Oiled stainless strip, 0.5 x 605 mm, enters a progressive die over this plate, where two 5 mm pilot holes are pierced. Take x from the entry end and y from the strip's centre line. The face lies 45 mm above a backing plate; the next plate starts at x = 729.

It holds:
- 13 mm die buttons: (262, ±281)
- 22 mm pilot bushes: (452 and 642, ±281)
- 50 mm guide bushes: (177 and 615, ±343)
- 34 mm lifter bushes: (297 and 678, ±310)
- 18 mm sprung pins: (102 and 705, ±120), (350 and 560, ±178)

A roller, 150 mm in diameter and 606 mm long, turns at x = -21, 69 mm below the face. Its arms, 34 mm wide, rest on the face from y = ±305 outward. Side keys at x = 408 stand 760 mm apart. Allow 90 kN. Four a year.

Only two holes are cut here, and separate buttons do the cutting. The plate is therefore a holder, milled from 42CrMo4 and ground, with its face nitrided against the sliding strip. Hardening so large a plate right through would risk warping it for the sake of two edges.

It measures 728.6 x 760 x 45 mm, which stops it 0.2 mm short of the joint and fits it between the side keys. A notch 79 mm deep and 610 mm wide lets the roller sit close to the die, with 2 mm free at each end. The steel left on both sides of the notch carries the roller arms, and two M10 screws pass through the plate for each arm.

Ten M16 screws hold the plate down, their heads 4 mm below the face so that the strip cannot catch. Two 12 mm dowels stand 720 mm apart, which fixes its angle well. M10 threads take jack screws and lifting eyes. Four pockets, 20 mm deep, open into the long edges.

The part in build123d (millimetres):

```python
"""Entry die, the first of four plates in a row.

The solid's origin lies under the plate's middle, at x = 364.5 in the brief; the face is at z = 45.
The tables serve all four plates, and their x is the brief's less 1105. Drum holes, dimples,
the cam's punch and the parted plate belong to the three plates that follow.
"""

from collections import namedtuple
from itertools import pairwise
from math import dist
from build123d import *

def both(*places):
    """Each place and its twin on the other side of the strip's centre line."""
    return [(x, side * y) for x, y in places for side in (1, -1)]


Metric = namedtuple("Metric", "pitch clear cbore head key")
M = {4: Metric(0.7, 4.5, 8, 7, 3), 6: Metric(1, 6.6, 11, 10, 5), 8: Metric(1.25, 9, 15, 13, 6),
     10: Metric(1.5, 11, 18, 16, 8), 12: Metric(1.75, 13.5, 20, 18, 10), 16: Metric(2, 17.5, 26, 24, 14),
     20: Metric(2.5, 22, 33, 30, 17), 24: Metric(3, 26, 40, 36, 19), 36: Metric(4, 39, 58, 54, 27)}
FEED = 190
DIE_T = 45
SHOE_T = 90
MILL_R = 10
DIE_W, BACKING_ENDS = 760, (-1105, -376, 208, 895)
SPLIT_X = 661  # the third plate outsizes the wire machine, and is parted behind its last dimple seats
DIE_ENDS = sorted([*BACKING_ENDS, SPLIT_X])
EDGE_Y, SMALL_Y, GUIDE_Y, LIFTER_Y, PILOT_Y = 355, 360, 343, 310, 281  # rows along the edges
OUTER_Y, INNER_SCREW_Y, INNER_Y = 178, 135, 120  # rows under the strip
DIE_SCREWS = (both(*[(x, EDGE_Y) for x in (-1080, -702, -400, -352, -85, 183, 872)])
              + both(*[(x, INNER_SCREW_Y) for x in (-675, 448, 692)])
              + [(x, 0) for x in (-1003, -400, -352, -85, 183, 232)]
              + [(290, EDGE_Y), (545, EDGE_Y), (232, -EDGE_Y), (568, -EDGE_Y), (872, -25)])
DIE_CBORE, DIE_BEVEL, DIE_GAP = 20, 1.5, 0.4
DIE_X, DIE_L = zip(*[((a + b) / 2, b - a - DIE_GAP) for a, b in pairwise(DIE_ENDS)])
DOWEL_D = 12
DIE_DOWELS = both(*[(x, SMALL_Y) for x in (-968, 130, 399, 840)])
JACK_THREAD = 20  # M10 for jack screws and lifting eyes, all round each plate's centre of mass
JACK_HOLES = (both(*[(x, SMALL_Y) for x in (-1053, -447, -424, -325, -301, 156, 742)],
                   *[(x, PILOT_Y) for x in (-1003, -400, -355, 188, 227, 815)]) + [(247, SMALL_Y)]
              + both((600, PILOT_Y)))  # this pair hangs the parted plate level
POCKET_W, POCKET_L, POCKET_DEPTH, POCKET_R = 28, 46, 20, 4
POCKETS = [(x - POCKET_W / 2, x + POCKET_W / 2, y - POCKET_L, y + POCKET_L) for x, y in both((-868, DIE_W / 2), (-543, DIE_W / 2))]
GUIDE_D = 50
GUIDES = (both(*[(x, GUIDE_Y) for x in (-928, -490, -250, 785)])
          + [(4, GUIDE_Y), (80, -GUIDE_Y), (336, GUIDE_Y), (322, -GUIDE_Y)])
LAND = 3
RELIEF_D = 6
PILOT_X = -843
BUTTON_D = 13
PILOT_BUSH_D = 22
BUTTONS = both((PILOT_X, PILOT_Y))
PILOTS = both(*[(PILOT_X + k * FEED, PILOT_Y) for k in range(1, 10)])
DRUM_HOLE_D = 3.3
FIELD_X, FIELD_COLUMNS, FIELD_ROWS, ROW_PITCH, FIELD_KEEP_OUT = 286, 8, 19, 21, 23
COLUMN_PITCH = FEED / FIELD_COLUMNS  # the first pitch pierces, the second dimples the rims
LIFTERS = both(*[(x, LIFTER_Y) for x in (-808, -427, -318, -52, 141, 259, 519, 835)])
LIFT_PINS = both(*[(x, rows * ROW_PITCH) for x, rows in ((232, 5.5), (476, 8.5), (692, 8.5), (872, 5.5))],  # between rows of dimples
                 *[(x, INNER_Y) for x in (-1003, -400, -352, -85, 183)], (-755, OUTER_Y), (-545, OUTER_Y))
LIFTER_BUSH_D = 34
LIFT_PIN_D = 18
KEEPER_DEPTH = 6
KEEPER_OFFSET = 5
KEEPER_CBORE = 15
KEEPERS = (both(*[(x, y + LIFTER_BUSH_D / 2 + KEEPER_OFFSET) for x, y in LIFTERS[::2]])
           + both(*[(x, y + PILOT_BUSH_D / 2 + KEEPER_OFFSET) for x, y in PILOTS[::2]]))
ARM_Y = 305
ARM_W = 34
ARM_SCREWS = both((-1030, ARM_Y + ARM_W / 2), (-988, ARM_Y + ARM_W / 2))
DIE_BAY = (DIE_ENDS[0] - 20, -1026, -ARM_Y, ARM_Y)
CUT_X = 965
DIMPLE_BAY, DIMPLE_ROOM = (SPLIT_X - 20, CUT_X, -200, 200), 2  # finished dimples, 1.2 deep, lie in it when the die shuts
CAM_X = 640
PUNCH_Y = 250
PUNCH_D = 12
PUNCH_WELL_D = 20
PUNCH_WELL = 30
Holes = namedtuple("Holes", "places d depth cbore tap fit below", defaults=(None, None, False, False, False))


def screw_holes(places, size, sunk, below=False):
    return Holes(places, M[size].clear, cbore=(M[size].cbore, sunk), below=below)


def station(x, ends=DIE_ENDS):
    return sum(x > end for end in ends[1:-1])


def about(x0, table, where=lambda x, y: True):
    """The holes of a table that lie in one piece, measured from x0."""
    rows = [row._replace(places=[(x - x0, y) for x, y in row.places if where(x, y)]) for row in table]
    return [row for row in rows if row.places]


GRID = [(FIELD_X + (i + j % 2 / 2) * COLUMN_PITCH, (j - FIELD_ROWS // 2) * ROW_PITCH)
        for j in range(FIELD_ROWS) for i in range(FIELD_COLUMNS)]
DRUM_HOLES = [(x, y) for x, y in GRID if all(dist((x + fed, y), p) > FIELD_KEEP_OUT for fed in (0, FEED) for p in DIE_SCREWS + LIFT_PINS)]
DIE_TABLE = [
    Holes(DIE_DOWELS, DOWEL_D, fit=True), Holes(GUIDES, GUIDE_D, fit=True), Holes(BUTTONS, BUTTON_D, fit=True),
    Holes([(CAM_X, PUNCH_Y)], PUNCH_D, cbore=(PUNCH_WELL_D, PUNCH_WELL), fit=True, below=True),
    screw_holes(DIE_SCREWS, 16, DIE_CBORE), Holes(ARM_SCREWS, M[10].clear),
    Holes(JACK_HOLES, 10, cbore=(M[10].clear, DIE_T - JACK_THREAD), tap=True, below=True),
    Holes(KEEPERS, 6, 20, cbore=(KEEPER_CBORE, KEEPER_DEPTH), tap=True),
    Holes(LIFTERS, LIFTER_BUSH_D, fit=True), Holes(LIFT_PINS, LIFT_PIN_D, fit=True), Holes(PILOTS, PILOT_BUSH_D, fit=True),
    Holes(DRUM_HOLES, RELIEF_D, DIE_T - LAND, below=True), Holes(DRUM_HOLES, DRUM_HOLE_D, 2 * LAND, fit=True)]
DIE_HOLES = [about(x0, DIE_TABLE, lambda x, y: station(x) == n) for n, x0 in enumerate(DIE_X)]
UP = (Align.CENTER, Align.CENTER, Align.MIN)
FLIPPED = (180, 0, 0)


def tapped(size, depth, pitch=None):
    """Threads at the current places; a blind one is drilled three pitches deeper."""
    pitch = pitch or M[size].pitch
    Hole(size / 2, depth)
    if depth:
        Hole((size - pitch) / 2, depth + 3 * pitch)


def drill(table, top):
    """Cuts a hole table into a plate that lies between z = 0 and top."""
    for row in table:
        with Locations(*[Location((x, y, 0), FLIPPED) if row.below else (x, y, top) for x, y in row.places]):
            if row.cbore:
                CounterBoreHole(row.d / 2, row.cbore[0] / 2, row.cbore[1], row.depth or top)
            if row.tap:
                tapped(row.d, row.depth)
            elif not row.cbore:
                Hole(row.d / 2, row.depth or top)


def pocket(bay, floor=0, x0=0, radius=MILL_R):
    """Mills the rectangle (x from, x to, y from, y to) down to a floor."""
    left, right, near, far = bay
    with BuildSketch(Plane.XY.offset(floor)) as outline:
        with Locations(((left + right) / 2 - x0, (near + far) / 2)):
            RectangleRounded(right - left, far - near, radius)
    extrude(outline.sketch, 2 * SHOE_T, mode=Mode.SUBTRACT)


n = 0

with BuildPart() as piece:
    Box(DIE_L[n], DIE_W, DIE_T, align=UP)
    chamfer(piece.edges().group_by(Axis.Z)[-1], DIE_BEVEL)
    if n == 0:
        pocket(DIE_BAY, x0=DIE_X[n])
        for bay in POCKETS:
            pocket(bay, DIE_T - POCKET_DEPTH, DIE_X[n], POCKET_R)
    if n == 3:
        pocket(DIMPLE_BAY, DIE_T - DIMPLE_ROOM, DIE_X[n])
    drill(DIE_HOLES[n], DIE_T)

result = piece.part
```
